At the back of a robot's lower shin, two push rods that work the foot must be hidden, yet easy to reach. Counting from the knee's axis (x forward, z up), the rods run down at x -33.5, between 17 and 26 mm each side of the middle, and end in eyes of 23 mm at z -425; the shin's covers leave an opening whose side edges run from about x -27 at z -290 to x -23 at z -430; its upper edge rises from z -290 at the sides to about z -284 at the calf's back, and the two upper corners are rounded to a radius of 24 mm. Outside, the surface should carry on the calf, which is 90 mm wide at z -290 and 76 mm at z -425, with its back at x -56 to -51. The shin's frame offers a flat face at x -14 on the middle line; no load beyond handling, and 4,000 a year.

A separate cover with its own screws gives access to the rods without opening the whole shin. It is a trough of PC-ABS with a 2 mm wall, moulded and drawn off to the rear. Its sides open toward the front, so it needs no slides.

The edges follow the opening with a seam of 0.4 mm, and the outer surface continues that of the calf. The lower edge is cut at a slant and rises to the rear.

Two M3 screws hold it on the middle line, at z -318 and -378. Their bosses reach about 36 mm forward to the frame. They are only about 10 mm thick at the wall and pass between the rods, whose near sides lie at least 12 mm from the middle when the foot is level. The heads sit deep in wells that open to the rear. Being symmetrical, one shape fits both legs.

The part in CadQuery (millimetres):

```python
"""Calf insert."""

import math
import cadquery as cq

SHIN = 425
WALL = 2
DRAFT, CREASE = 0.011, 0.03  # slopes that let moulded bosses and walls leave the mould
SHIN_ROWS = [(-442, -55, 30, 37, 3.5), (-425, -55, 38, 38, 3.4), (-370, -51, 44, 38.5, 2.8), (-290, -56, 53, 45, 2.4), (-210, -68, 60, 55, 2.4), (-150, -73, 62, 60, 2.3),
             (-85, -68, 62, 59, 2.4), (-58, -60, 60, 47, 2.4), (-8, -48, 54, 34, 2.6)]
FAR = 600
OPEN, SHUT = -0.2, 1  # how many walls short of a body's end the room inside it stops


def smooth(rows, count):
    """Rows at even steps, on curves through the given ones that never overshoot them; one more near each end sets the slope there."""
    steps = [math.hypot(b[0] - a[0], max(abs(v - u) for u, v in zip(a[1:4], b[1:4]))) for a, b in zip(rows, rows[1:])]
    rates = [[(v - u) / h for u, v in zip(a, b)] for a, b, h in zip(rows, rows[1:], steps)]
    slopes = [rates[0], *([2 * p * q / (p + q) if p * q > 0 else 0 for p, q in zip(a, b)] for a, b in zip(rates, rates[1:])), rates[-1]]
    out = []
    for i in sorted([*range(count), 0.15, count - 1.15]):
        s, k = i * sum(steps) / (count - 1), 0
        while k < len(steps) - 1 and s > steps[k]:
            s, k = s - steps[k], k + 1
        t, h = s / steps[k], steps[k]
        out.append([(1 + 2 * t) * (1 - t) ** 2 * a + t * (1 - t) ** 2 * h * p + t * t * (3 - 2 * t) * b + t * t * (t - 1) * h * q
                    for a, b, p, q in zip(rows[k], rows[k + 1], slopes[k], slopes[k + 1])])
    return out


def section(z, back, front, half, n):
    """A rounded section. Where covers part on y = 0, it has draft both ways."""
    middle, points, edges = (back + front) / 2, [], []
    for i in range(20):
        angle = math.radians(180 + 18 * i)
        c, s = math.cos(angle), math.sin(angle)
        r = (abs(c) ** n + abs(s) ** n) ** (-1 / n)
        x, y = r * c * (front - middle), r * s * half
        points.append(cq.Vector(middle + x - CREASE * abs(y) * r * c, y, z))
    for side in (points[:11], points[10:] + points[:1]):
        across = (side[-1] - side[0]).normalized()
        outward = across.cross(cq.Vector(0, 0, 1))
        tangents = [(across * CREASE + outward * k) * (side[1] - side[0]).Length for k in (1, -1)]
        edges.append(cq.Edge.makeSpline(side, tangents=tangents, parameters=list(range(11)), scale=False))
    return cq.Wire.assembleEdges(edges)


def shin_form(inset, count=20):
    """A smooth body through the rows. With an inset it is the room inside."""
    first, last = SHIN_ROWS[0], SHIN_ROWS[-1]
    rows = smooth([(first[0] + OPEN * inset, *first[1:]), *SHIN_ROWS[1:-1], (last[0] - SHUT * inset, *last[1:])], count)
    wires = []
    for k, (z, back, front, half, fullness) in enumerate(rows):
        a, b = rows[max(k - 1, 0)], rows[min(k + 1, len(rows) - 1)]
        slopes = [way * (b[i] - a[i]) / (b[0] - a[0]) for i, way in ((1, -1), (2, 1), (3, 1))]
        lift = 1 / max(-max(slopes), 1) - 1 / max(min(slopes), 1)  # toward a round end the wall's thickness lies more and more along z
        less = [inset * (math.hypot(1, slope) - lift * slope) for slope in slopes]
        wires.append(section(z + inset * lift, back + less[0], front - less[1], half - less[2], fullness))
    return cq.Workplane(obj=cq.Solid.makeLoft(wires))


def taper(d, x, z):
    """A boss or well that widens toward -x by its draft."""
    return cq.Workplane(obj=cq.Solid.makeCone(d / 2, d / 2 + 200 * DRAFT, 200, cq.Vector(x, 0, z), cq.Vector(-1, 0, 0)))


CLEAR = 3.4
COUNTERBORE = 6.4
BOSS_FLOOR = 3
SHIN_HALF = 14
CALF_FIXINGS = (-318, -378)

CALF_INSERT = (
    cq.Workplane("XZ")
    .polyline([(-19, -FAR), (-27, -290), (-90, -278), (-90, -FAR)]).close()
    .extrude(100, both=True)
    .edges(cq.selectors.NearestToPointSelector((-27, 0, -290))).fillet(24)
)
ankle = (
    cq.Workplane("XZ")
    .polyline([(14, -16 - SHIN), (-22, -16 - SHIN), (-90, 2 - SHIN), (-90, -FAR), (14, -FAR)]).close()
    .extrude(100, both=True)
    .edges(cq.selectors.NearestToPointSelector((-22, 0, -16 - SHIN))).fillet(10)
)

calf = shin_form(0).cut(shin_form(WALL)).intersect(CALF_INSERT).cut(ankle)

# Bosses that end inside the wall, with the screws' heads sunk in them
boss_room = shin_form(WALL / 2)
for z in CALF_FIXINGS:
    calf = calf.union(boss_room.intersect(taper(COUNTERBORE + 2.6, -SHIN_HALF, z)))
for z in CALF_FIXINGS:
    calf = calf.cut(taper(COUNTERBORE, -SHIN_HALF - BOSS_FLOOR, z))
calf = calf.cut(
    cq.Workplane("YZ", origin=(-SHIN_HALF, 0, 0))
    .pushPoints([(0, z) for z in CALF_FIXINGS])
    .circle(CLEAR / 2)
    .extrude(-BOSS_FLOOR)
)

result = calf
```
